Each headlamp of a bank mower looks out through a window in a sloping front panel. Branches and stones would break the lens, so it needs a guard that lets light out.

Datum: the panel's upper outer corner; u along its top edge, v up, in mm.

- Window corners: (38, −20), (138, −20), (124, −31), (51, −51).
- Lens: 66 × 24, centred at (91, −32), behind the panel.
- M4 screws at (26, −13), (156, −13), (132, −36) and (44, −60). The upper two also hold the lamp.
- The panel's lower edge runs from (31, −106) to (209, −11).
- Knocks from branches; rain and hosing.
- It must come off with hand tools and fit both sides.
- 600 a year.

The guard is a flat plate of 1.5 mm DC01 on the outside of the panel, laser cut and powder coated. Being flat, it can be turned over for the other lamp. Four 4.5 mm holes match the M4 screws, so a bent guard comes off with hand tools.

The outline is a four-sided shape that covers the window and all the screws and stays above the panel's lower edge.

Eleven slots, 3.5 mm wide, let the light out. The window is wider at the top than at the bottom, so the slots fan out with it. They start 8.8 mm apart along the top, which leaves most bars about 5 mm wide there, and close up toward the bottom. The slots lean most at the inner end, so the last bar is the thinnest: 2.7 mm wide at the top and 1.5 mm at its foot, though only about half as long as the outermost. Each runs the window's full height at its place. The cost is light: along the top only 3.5 mm in every 8.8 mm is open, about 40 per cent.

The part in build123d (millimetres):

```python
"""Lamp guard."""

import math
from build123d import *

SKIN = 1.5
CLEAR = {3: 3.4, 4: 4.5, 5: 5.5, 6: 6.6, 8: 9, 10: 11, 12: 13, 20: 20.5}  # clearance holes
LAMP_SCREWS = [(26, 13), (156, 13), (132, 36), (44, 60)]


def path(points, radii, closed=False):
    """A wire through points, with each corner rounded by its radius."""
    turns, count = [], len(points)
    for k, (p, r) in enumerate(zip(points, radii)):
        if not r or not closed and k in (0, count - 1):
            turns.append([p])
            continue
        a, b = (points[k - 1] - p).normalized(), (points[(k + 1) % count] - p).normalized()
        half = math.radians(a.get_angle(b)) / 2
        turns.append([p + a * (r / math.tan(half)), p + (a + b).normalized() * (r / math.sin(half) - r), p + b * (r / math.tan(half))])
    edges = []
    for k, turn in enumerate(turns):
        if len(turn) == 3:
            edges.append(Edge.make_three_point_arc(*turn))
        following = turns[(k + 1) % count][0]
        if (closed or k < count - 1) and (following - turn[-1]).length > 1e-6:
            edges.append(Edge.make_line(turn[-1], following))
    return Wire(edges)


def contour(corners, radius=0):
    """A sketch face through corners (u, v) or (u, v, radius)."""
    if sum(a[0] * b[1] - a[1] * b[0] for a, b in zip(corners, [*corners[1:], corners[0]])) < 0:
        corners = corners[::-1]
    return Face(path([Vector(c[0], c[1]) for c in corners], [c[2] if len(c) > 2 else radius for c in corners], closed=True))


LAMP_WINDOW = [(38, -20), (138, -20), (124, -31), (51, -51)]

outline = contour([(15, -6), (177, -6), (137, -43), (38, -70)], 4)
top, bottom = LAMP_WINDOW[0][1], LAMP_WINDOW[2:]
with BuildPart() as guard:
    with BuildSketch():
        add(outline)
        with Locations(*[(u, -v) for u, v in LAMP_SCREWS]):
            Circle(CLEAR[4] / 2, mode=Mode.SUBTRACT)
        for k in range(11):  # the slots fan out like the window
            a, b = Vector(43 + 8.8 * k, top), Vector(bottom[1]) + (Vector(bottom[0]) - Vector(bottom[1])) * (k / 10.6)
            with Locations((a + b) / 2):
                SlotCenterToCenter((a - b).length - 3, 3.5, rotation=math.degrees(math.atan2((a - b).Y, (a - b).X)), mode=Mode.SUBTRACT)
    extrude(amount=SKIN)

result = guard.part
```
